A lift carriage is driven by a vertical screw through a bronze flange nut. Your part ties that nut to the carriage.

Datum is the screw's axis. The carriage is a 10 mm steel plate, upright, with its face 35 from the axis; it ends 38 past the axis on the side away from the guide rail. The nut's barrel is 30 in diameter and hangs down 32. Its flange, 52 x 12, rests on top, its underside level with the plate's upper edge, and is held by four M5 screws on a 41 circle, at 45 degrees to the plate. Toward the guide rail there are 49 mm of room before a limit switch's screws.

The drive can push or pull with 3 kN at its peak. The nut must stand square to the screw. Two per machine, 60 a year.

3 kN on a 35 mm lever is 105 N m where the part meets the carriage. A flat 10 mm plate of S235, 76 wide, has a section modulus of 76 x 10² / 6 = 1,267 mm³ there, so it sees 83 MPa. That is low enough to do without a gusset, which would get in the way of the barrel.

The plate is cut by laser and welded along its straight edge. It reaches 34 beyond the axis, so the 52 flange bears all round, and its two free corners are rounded at 15.

The centre hole is 30.6 for a 30 barrel. The four M5 threads are tapped after welding, so that weld heat and spatter can't spoil them. The 9 mm left under the nut's seat give them 1.8 diameters of thread.

The shelf is welded along one edge only, and a weld's pull can easily tilt it by 1 degree. On a top left as welded the nut would lean as much, which is 0.9 mm across the 52 flange. So after welding, and before tapping, a seat of 54 diameter is milled round the centre hole, square to the carriage's travel. It is 1 mm deep at its deepest, and a tilt of 1 degree takes 54 x tan 1° = 0.94 mm of that. The shelf is welded on with its top 1 mm above the carriage plate's upper edge, so that the flange in its seat is level with that edge. At the seat's edge, 27 from the axis, the 9 mm left see 81 N m / 1,026 mm³ = 79 MPa.

The model, in build123d:

```python
"""Nut shelf."""

import math
from build123d import *

SUB = Mode.SUBTRACT
GUIDE_X = 520
BLOCK_H = 40
CARRIAGE_T = 10
BLOCK_PAD = (48, 56, 3)
CARRIAGE_X = GUIDE_X - BLOCK_H - BLOCK_PAD[2] - CARRIAGE_T
SCREW_X = 512
NUT_D = 30
NUT_PCD = 41
NUT_SHELF_W = 76
NUT_SEAT = (54, 1)  # diameter and depth; milled after welding, square to the carriage's travel


def sin(angle):
    return math.sin(math.radians(angle))


def cos(angle):
    return math.cos(math.radians(angle))


def ring_of(diameter, count, start=0.0):
    return [(diameter / 2 * cos(start + 360 * k / count), diameter / 2 * sin(start + 360 * k / count)) for k in range(count)]


def area(x0, x1, y0, y1, radius=0, mode=Mode.ADD):
    with Locations(((x0 + x1) / 2, (y0 + y1) / 2)):
        if radius:
            RectangleRounded(x1 - x0, y1 - y0, radius, mode=mode)
        else:
            Rectangle(x1 - x0, y1 - y0, mode=mode)


def pierce(d, points):
    with Locations(*points):
        Circle(d / 2, mode=SUB)


with BuildPart() as shelf:
    # The seat, not the shelf's top, is level with the carriage plate's upper edge, at z = CARRIAGE_T
    with BuildSketch(Plane.XY.offset(NUT_SEAT[1])) as plan:
        area(CARRIAGE_X + CARRIAGE_T - SCREW_X, NUT_SHELF_W / 2 - 4, -NUT_SHELF_W / 2, NUT_SHELF_W / 2)
        fillet(plan.vertices().group_by(Axis.X)[-1], 15)
        pierce(NUT_D + 0.6, [(0, 0)])
        pierce(5, ring_of(NUT_PCD, 4, 45))
    extrude(amount=CARRIAGE_T)
    with BuildSketch(Plane.XY.offset(CARRIAGE_T)):
        Circle(NUT_SEAT[0] / 2)
    extrude(amount=NUT_SEAT[1], mode=SUB)

result = shelf.part
```
